Up to six unscreened power leads run side by side over a transformer core, through three split cleats whose upper halves are wanted here, 120 a year. From the cleat's middle, 13.8 kV leads of 20 mm diameter lie at −350, −460 and −570 mm and 4160 V leads of 26 mm at +350, +460 and +570 mm; the lower half is 20 mm thick, is split level with the leads' axes and has M10 threads at ±515 mm. The leads are laid in with their lugs already on and must then be gripped without slipping, in air of about 80 °C, while a short circuit on the output pushes a lead sideways with at most 150 N (0.2 × 12² × 0.866/0.11 = 227 N/m over 0.64 m); rain baffles stand 670 mm to each side and the roof 209 mm above the split.

The leads have no earthed screen, so whatever touches two phases must insulate. Glass-polyester laminate does, stands the warm air, and can be routed from 20 mm sheet, so 120 pieces a year need no mould.

One bar, 1220 mm long and 40 mm high, shuts all six seats at once. Each seat is a little less than a half circle: its centre lies 0.25 mm outside the split face. With the same in the lower half, the closed cleat squeezes a lead by 0.5 mm and holds it lengthwise. Sideways, 150 N on a seat 20 × 12.75 mm presses with only 0.6 MPa.

Two 11 mm holes pass down through the bar at ±515 mm, midway between leads, which leaves at least 36 mm of laminate from hole to seat. The bolts are glass-epoxy, so no metal stands between phases. Above the larger seats 27 mm of height remain to keep the bar stiff between its bolts. The upper corners are rounded to 20 mm.

The part in CadQuery (millimetres):

```python
"""Cable cleat cap."""

import cadquery as cq

CLEAT_T = 20
CABLE_X = (350, 460, 570)
CLEAT_CAP, CLEAT_END, CLEAT_GRIP = 40, 40, 0.5  # a cap's height; its end beyond the last lead; it squeezes a lead by so much
CAP_BOLTS = [sum(pair) / 2 for pair in zip(CABLE_X, CABLE_X[1:])]
HV_CABLE = 20
LV_CABLE = 26
CLEAR = {5: 5.5, 6: 6.6, 8: 9, 10: 11, 12: 13.5, 16: 17.5, 20: 22}  # clearance holes
BOTH = (-1, 1)

CLEAT_LEADS = [(side * x, cable) for side, cable in zip(BOTH, (HV_CABLE, LV_CABLE)) for x in CABLE_X]
CLEAT_CAP_BOLTS = [side * CAP_BOLTS[1] for side in BOTH]


def cleat_half(leads, height, corner=0, end=CLEAT_END):
    """Laminate with a seat for each lead (x, diameter); y = 0 on the split."""
    half = cq.Workplane("XY").box(2 * (max(leads)[0] + end), height, CLEAT_T, centered=(True, False, True))
    if corner:
        half = half.edges("|Z").edges(">Y").fillet(corner)
    for x, cable in leads:
        seat = cq.Workplane("XY").center(x, -CLEAT_GRIP / 2).circle(cable / 2).extrude(CLEAT_T, both=True)
        half = half.cut(seat)
    return half


leads = CLEAT_LEADS
bolts = CLEAT_CAP_BOLTS
hole = CLEAR[10]
height = CLEAT_CAP
corner = 20

bolt_holes = cq.Workplane("XZ").pushPoints([(x, 0) for x in bolts]).circle(hole / 2).extrude(-height)

result = cleat_half(leads, height, corner).cut(bolt_holes)
```
